- Closes the oil-filled gear case of an underwater camera drive and carries its output shaft.
- Datum: the shaft's axis on the lid's inner face. z points outward.
- The case's rim runs from x −18 to 39 and y −16 to 35 mm, with a gasket.
- M3 screws: (−14.2, −12.4), (35.2, −12.4), (34.8, 30.8) and (−13.8, 30.8).
- The shaft is 8 mm. It needs a plain bush, 8 x 10 x 6, and two lip seals, 8 x 16 x 5.
- The shaft's gear meshes with a pinion that is fixed to the case, so the lid's place sets their centres.
- A fixed block stands at z 19.2.
- The oil is at most 0.2 bar over the sea, down to 300 m. Neither seal may carry the depth.
- 100 a year.

Bush and seals must share one axis, so the lid is milled from 6061-T6 with boss, seal bore and bush seat cut in one set-up. The oil balances the sea, and a 5 mm plate is ample.

The stack sets the boss. The bush takes the first 6 mm. Above it a 16 mm bore holds the seals, 5 + 2 + 5 mm, and ends 0.3 mm beyond them. The lid is then 18.3 mm tall, 0.9 mm short of the block. The boss is 22 mm across, with a 3 mm wall round the seals.

The 2 mm gap between the seals is there for grease. A 1.5 mm hole crosses the boss at that height and stays open. It lets grease in and holds the gap at sea pressure, so that the inner seal sees only the oil's 0.2 bar.

The screw holes are 3.1 mm, not the usual 3.4 mm, because play here would shift the gears. Two shallow scallops are cut in the outer face's edges. The lid is tumbled and anodised.

The model, in CadQuery:

```python
"""Tilt lid. Its boss holds two 8 x 16 x 5 shaft seals, its wall an 8 x 10 bush. The gap between the seals is greased through a cross hole, which stays open and keeps it at sea pressure."""

import cadquery as cq

DECK_Z, DECK_T = 227, 16
DECK_TOP = DECK_Z + DECK_T / 2
BREATHER_D = 1.5
TILT_Z = 251
TILT_UP = TILT_Z - DECK_TOP
LID_T = 5
LID_BOSS = 13.3
LID_BUSH = 6
TILT_SEAL_W, TILT_SEAL_GAP = 5, 2
LID_SCALLOPS, LID_SCALLOP = [(-19, 9), (40, 9)], (22, 9.525, 2)  # in the outer face's two side edges, between the screws: distance between the end arcs' centres, width, depth
CASE = [(-18, -TILT_UP, 4), (39, -TILT_UP, 4), (39, 35, 6), (-18, 35, 6)]
CASE_SCREWS = [(-14.2, -12.4), (35.2, -12.4), (34.8, 30.8), (-13.8, 30.8)]

lid = (
    cq.Workplane("XY")
    .polyline([c[:2] for c in CASE])
    .close()
    .extrude(LID_T)
    .edges("|Z and <Y")
    .fillet(CASE[0][2])
    .edges("|Z and >Y")
    .fillet(CASE[2][2])
)

length, width, depth = LID_SCALLOP
scallops = (
    cq.Workplane("XY", origin=(0, 0, LID_T))
    .pushPoints(LID_SCALLOPS)
    .slot2D(length + width, width, 90)
    .extrude(-depth)
)
boss = cq.Workplane("XY").circle(11).extrude(LID_T + LID_BOSS)
seal_bore = cq.Workplane("XY", origin=(0, 0, LID_BUSH)).circle(16 / 2).extrude(LID_T + LID_BOSS - LID_BUSH)
cross_hole = (
    cq.Workplane("YZ", origin=(-12, 0, LID_BUSH + TILT_SEAL_W + TILT_SEAL_GAP / 2))
    .circle(BREATHER_D / 2)
    .extrude(24)
)
bush_bore = cq.Workplane("XY").circle(10 / 2).extrude(LID_T + LID_BOSS)
# close holes keep the gears' centres
screw_holes = cq.Workplane("XY").pushPoints(CASE_SCREWS).circle(3.1 / 2).extrude(LID_T)

result = (
    lid.cut(scallops)
    .union(boss)
    .cut(seal_bore)
    .cut(cross_hole)
    .cut(bush_bore)
    .cut(screw_holes)
)
```
